A curling iron's clamp presses hair on a 32 mm barrel at 200 °C and swings open by 23.7° about a pivot line that crosses the barrel's axis. From that line, the barrel reaches 100.5 mm forward; shouldered screws on both sides offer journals 4.2 mm across and 2.15 mm long, starting at the barrel's surface; a thumb pad is fixed by two 2.2 mm screws, 25.5 and 31 mm behind and 34 mm above the axis, and ends 46.5 mm behind; and a 5 mm roller pushes up from below, its centre 19.8 mm behind and 30.5 mm above when shut, then runs 8 mm forward along the clamp, while its spring fills a space 16 mm wide and 22 mm high over the pivot. The free end must lift 30 mm and bear 15 N upward with the pad blocked; yearly need, 100,000.

Lifting the nose with 15 N while the pad is blocked puts 15 x 99 / 46.5 = 32 N on the pad's end. At the lever's neck, 36 mm ahead of that end and 14 mm wide, the moment is about 1,150 N mm. A flat 1 mm strip would see 485 MPa. I keep the section arched, falling 2.7 mm from middle to edge, which about halves the stress. S355 steel at 355 MPa then holds, and common aluminium at 200 MPa would not.

One sheet does everything. The blade fits the barrel's radius and ends in a round nose 99 mm ahead of the pivot. Behind it the sheet rises as a hood over the spring, drops two ears to the pivots, and runs on as the lever. The ears' 4.5 mm holes turn freely on the 4.2 mm journals. The blank is pressed, trimmed, and only then pierced, so that forming can't shift the holes. A white coat finishes it.

CAD program (CadQuery, mm):

```python
"""Clamp. X runs along the barrel's axis from the nose toward the lever, with the pivot line at x = -19.5, z = 0 and the lever up."""

from math import cos, radians, sin
import cadquery as cq

BARREL_R = 16
BARREL_FRONT = -120
PIVOT_X = -19.5
CLAMP_T, CLAMP_FLARE, CLAMP_SKIRT = 1, 0.06, -6
NOSE_X, NOSE_R, BLADE_EDGE, BLADE_END = -118.5, 15.3, 7.8, -38
RIDGE = [(-34.6, 17.8), (-32.3, 20.1), (-30, 22.8), (-25.5, 27.1), (-17, 31.4), (-8, 33.3)]
EAR = [(-30.5, 6.8), (-27.2, 3.5), (-23.2, -2.2), (-18.8, -4.3), (-14.9, -2.4), (-14.1, 2.2), (-16, 6.3), (-17.6, 10.5),
       (-18.1, 15.5), (-16.7, 21.6), (-14.6, 25.3), (-10, 28)]
NECK = [(-15.5, 14), (-14.9, 11.3), (-12.5, 8.7), (-9.2, 7.1)]
TANG_Z, TANG_FROM, TANG_END, TANG_W, TANG_TIP = 34, 0, 15.5, 12.6, 10.2
PAD_SCREWS, PAD_HOLE = (6, 11.5), 2.6
EAR_HOLE = 4.5


def arch(x, z, r, skirt):
    """The clamp's section at x: z high, and flared from the radius r that it has on the barrel."""
    w = r + (z - r) * CLAMP_FLARE
    turns = [radians(a) for a in range(0, 181, 15)]
    crown = cq.Edge.makeSpline(
        [cq.Vector(x, -w * cos(a), z * sin(a)) for a in turns],
        tangents=[cq.Vector(0, 0, z), cq.Vector(0, 0, -z)],
        parameters=turns,
        scale=False,
    )
    sides = cq.Wire.makePolygon([cq.Vector(x, *p) for p in [(w, 0), (w, skirt), (-w, skirt), (-w, 0)]])
    return cq.Wire.assembleEdges([crown, *sides.Edges()])


def hood(under=0):
    """All that lies below the clamp's outer face, or below one under it."""
    top, r, skirt, end = BARREL_R + CLAMP_T, BARREL_R + CLAMP_T - under, CLAMP_SKIRT - under, TANG_END + 2 + under
    rise = cq.Edge.makeSpline(
        [cq.Vector(*p) for p in [(BLADE_END, top), *RIDGE, (TANG_FROM, TANG_Z)]],
        tangents=[cq.Vector(1, 0), cq.Vector(1, 0)],
        scale=False,
    )
    level = cq.Edge.makeLine(cq.Vector(TANG_FROM, TANG_Z), cq.Vector(end, TANG_Z))
    ridge = cq.Wire.assembleEdges([rise, level])
    places = [ridge.positionAt(k / 36) + ridge.tangentAt(k / 36).cross(cq.Vector(0, 0, 1)) * under for k in range(37)]
    blade = [cq.Vector(BLADE_END - back, r) for back in (84 + under, 70, 56, 42, 30, 21, 15, 10.5, 7, 4.2, 2)]
    return cq.Solid.makeLoft([arch(p.x, p.y, r, skirt) for p in blade + places])


half, far = TANG_W / 2, 25

# blade's edge, ear, and the edge that rises to the lever
side = (
    cq.Workplane("XZ")
    .moveTo(BLADE_END + 2, BLADE_EDGE)
    .spline(EAR, tangents=[(1, 0), (1, 0.3)], scale=False, includeCurrent=True)
    .lineTo(far, EAR[-1][1])
    .lineTo(far, 40)
    .lineTo(BARREL_FRONT, 40)
    .lineTo(BARREL_FRONT, BLADE_EDGE)
    .close()
    .extrude(far, both=True)
)

# nose, neck and tang
plan = (
    cq.Workplane("XY", origin=(0, 0, -40))
    .moveTo(NOSE_X, 0)
    .threePointArc(
        (NOSE_X + NOSE_R - NOSE_R * cos(radians(45)), NOSE_R * sin(radians(45))),
        (NOSE_X + NOSE_R, NOSE_R),
    )
    .lineTo(NOSE_X + NOSE_R, far)
    .lineTo(-12, far)
    .lineTo(-12, 15)
    .lineTo(*NECK[0])
    .spline([*NECK[1:], (TANG_FROM, half)], tangents=[(0, -1), (1, -0.04)], scale=False, includeCurrent=True)
    .lineTo(TANG_END, TANG_TIP / 2)
    .lineTo(TANG_END, 0)
    .close()
    .extrude(80)
    .mirror("XZ", union=True)
    .edges("|Z and >X")
    .fillet(3)
)

ear_hole = cq.Workplane("XZ").center(PIVOT_X, 0).circle(EAR_HOLE / 2).extrude(far, both=True)
pad_holes = (
    cq.Workplane("XY", origin=(0, 0, TANG_Z))
    .pushPoints([(x, 0) for x in PAD_SCREWS])
    .cylinder(6, PAD_HOLE / 2)
)

result = (
    cq.Workplane(obj=hood())
    .cut(cq.Workplane(obj=hood(CLAMP_T)))
    .intersect(side)
    .intersect(plan)
    .cut(ear_hole)
    .cut(pad_holes)
)
```
